Please add a loose ring outside the O-ring of a 180 mm vacuum lid joint. It backs the O-ring and keeps lid and flange parallel when they are clamped.

Diameters are about the joint's axis. A metal centring ring, 159.2 mm outside, holds the two flat faces 3.9 mm apart. Round it lies an O-ring with a 5.3 mm cord, which needs room to spread when squeezed. The flat faces end at 178.6 mm. Four clamping claws press on the flanges' backs between 166 and 173 mm, with 1.9 kN each; their shanks stand outside a 181 mm circle. Vacuum adds 2.1 kN.

The ring lies in room air, outside the seal, and never meets the process gas. It is lifted off by hand for cleaning. We need 20 a year.

The claws press outside the centring ring's edge, so without a second stop they would bend the rims together. This ring is therefore exactly as thick as the gap, 3.9 mm, and lies at 172 to 179 mm diameter. The claws' force then falls between two metal supports. Even if it took all 9.7 kN, its face of about 1,690 mm² would see less than 6 MPa.

The bore must back the O-ring without choking it. The cord's section is 22 mm²; between the centring ring and a 172 mm bore there are 6.4 × 3.9 = 25 mm², so the rubber can spread and the faces still close onto metal.

Outside, 179 mm stays 1 mm clear of the claws' shanks. The outer edges are chamfered by 0.4 mm, and the ring is slit with a 5 mm gap.

As it touches no vapour, 6061 will do. It is turned from tube, parted off and slit.

The model, in build123d:

```python
"""Outer ring. Split ring that backs the lid's O-ring and leaves it room to bulge."""

from build123d import *

WEB = 3.9
ISO_D = 180
OUTER_RING_BORE = 172
OUTER_RING_D, OUTER_RING_EDGE = 179, 0.4
OUTER_RING_GAP = 5

with BuildPart() as ring:
    Cylinder(OUTER_RING_D / 2, WEB)
    chamfer(ring.edges().filter_by(GeomType.CIRCLE), OUTER_RING_EDGE)
    Hole(OUTER_RING_BORE / 2)
    Box(OUTER_RING_GAP, ISO_D, WEB, align=(Align.CENTER, Align.MAX, Align.CENTER), mode=Mode.SUBTRACT)

result = ring.part
```
